- Carries a hand-soldered power board off a thin steel liner, and keeps its live pins from touching the metal.
- Datum: midway across the board, 15.5 mm above its lower edge. Outline corners, radius 1 mm: (-10, -15.5), (10, -15.5), (10, -4.4), (16, -4.4), (16, 16.6), (-1.5, 16.6), (-1.5, 13.5), (-16, 13.5), (-16, -4.4), (-10, -4.4). Neighbours lie close round it, so don't exceed it.
- The board's underside must sit 4 mm above the liner. Solder tails hang 1.4 mm below it.
- Two M2 screws at (±13.47, 0.42) pass through board and tray into a plate behind.
- The board carries 10 A at peak and may get warm.
- One a year.

Insulation comes first, so the tray is nylon with a closed floor. PA12 powder printing suits a single piece with an irregular outline and needs no support.

It follows the board's outline 0.3 mm inside it and is 4 mm high. Powder printing can put an edge about 0.3 mm too far out, and the nearest screw head is only about 0.2 mm from the outline, so a tray drawn right on the outline could foul it. Set back, a proud edge still stays within the outline and needs no filing. The floor is 1.2 mm thick, which leaves a 2.8 mm deep space. The solder tails take 1.4 mm of that, so the same again stays free above the floor.

The board rests on a rim 1 mm wide all round, so it doesn't rock when plugs are pushed on. The rim reaches 1.3 mm in from the board's edge, and the nearest soldered hole begins 1.8 mm in. Two bosses with 2.4 mm holes, 5 mm across and trimmed level with the tray's edge, stand under the M2 screws. They take the clamping force straight down, and the board isn't bent into the hollow.

CAD program (CadQuery, mm):

```python
"""Board tray. Carries the power board on its rim; its closed floor lies between the solder tails and the liner"""

from math import cos, radians
import cadquery as cq

PITCH = 19.05  # between the large holes of the metal channel behind the liner
CORNER = 38.1 / 2 * cos(radians(45))  # from a large hole to the screw holes on a 38.1 circle round it, along and across
M2_HOLE = 2.4
WHEEL_D = 127
AXLE = WHEEL_D / 2
FOOT = AXLE - PITCH
ARM_LEAD_HOLE = FOOT + 10 * PITCH
TRAY_HEIGHT = 4
TRAY_FLOOR = 1.2
TRAY_RIM = 1
TRAY_SETBACK = 0.3  # inside the board's outline, for the scatter of powder printing
TRAY_BOSS = 5
POWER_Z = 248
POWER_SCREWS = [(x, ARM_LEAD_HOLE + CORNER) for x in (-CORNER, CORNER)]  # through two of the channel's screw holes into the plate behind
POWER_HOLES = [(x, z - POWER_Z) for x, z in POWER_SCREWS]
POWER_OUTLINE = [(-10, -15.5), (10, -15.5), (10, -4.4), (16, -4.4), (16, 16.6), (-1.5, 16.6), (-1.5, 13.5), (-16, 13.5), (-16, -4.4), (-10, -4.4)]
POWER_R = 1


def tray_outline(setback, z=0):
    """The board's outline, notched to clear its neighbours, less the setback."""
    return (
        cq.Workplane("XY", origin=(0, 0, z))
        .polyline(POWER_OUTLINE)
        .close()
        .offset2D(-setback, "intersection")
    )


pocket = (
    tray_outline(TRAY_SETBACK + TRAY_RIM, TRAY_FLOOR)
    .extrude(TRAY_HEIGHT)
    .pushPoints(POWER_HOLES)
    .circle(TRAY_BOSS / 2)
    .cutThruAll()
)

tray = (
    tray_outline(TRAY_SETBACK)
    .extrude(TRAY_HEIGHT)
    .edges("|Z")
    .fillet(POWER_R)
    .cut(pocket)
)

holes = (
    cq.Workplane("XY")
    .pushPoints(POWER_HOLES)
    .circle(M2_HOLE / 2)
    .extrude(TRAY_HEIGHT)
)

result = tray.cut(holes)
```
